The front bay of a rail cart holds its controls and hydraulic pump and needs a removable lid. The bay is 820 mm wide over its side walls and reaches from the front wall's outer face to the rear face of a bulkhead 285 mm behind it; the lift's open well begins there and must stay free. Four M6 threaded inserts stand in the side rims, 40 and 245 mm from the front face and 384 mm to each side of the centre line. Their heads rise 0.6 mm above the rims. The front wall and the bulkhead are 6 mm thick, and their top edges are level with the rims. The rims belong to a weldment, so the inserts may be a millimetre or so out of place. Someone may kneel on the lid with 1 kN. It is used indoors, in dust, and 30 are built a year.

A flat plate is enough, because the front wall and the bulkhead stand close under its long edges. It lies on the inserts' heads and settles on those walls when loaded. With 1 kN in the middle of a 273 mm span, and as much width sharing it, 4 mm S235 sees about 95 MPa. The lid weighs 7.5 kg, which one person can lift off.

It laps 3 mm over the front and both sides, so that dust falling down the walls doesn't meet an open joint. At the back it ends flush with the bulkhead and leaves the well free. The corners are rounded to 3 mm.

The screw holes are 8 mm for M6, which gives 1 mm each way for inserts that welding has moved. The plate is laser cut and painted, with no folds.

The model, in build123d:

```python
"""Front cover."""

from build123d import *

WIDTH = 820
WALL = 6
UPPER_IN = WIDTH / 2 - WALL
POST = 40
WELL = (285, 1830)  # the open part, between the bulkheads
RIM_Y = UPPER_IN - POST / 2
COVER_T = 4
COVER_LAP = 3
LID_HOLE = 8
FRONT_COVER_SCREWS_X = (40, 245)
SIDES = (-1, 1)

with BuildPart() as part:
    with BuildSketch():
        with Locations(((WELL[0] - COVER_LAP) / 2, 0)):
            RectangleRounded(WELL[0] + COVER_LAP, WIDTH + 2 * COVER_LAP, 3)
    extrude(amount=COVER_T)
    with Locations(*[(x, side * RIM_Y) for x in FRONT_COVER_SCREWS_X for side in SIDES]):
        Hole(LID_HOLE / 2)

result = part.part
```
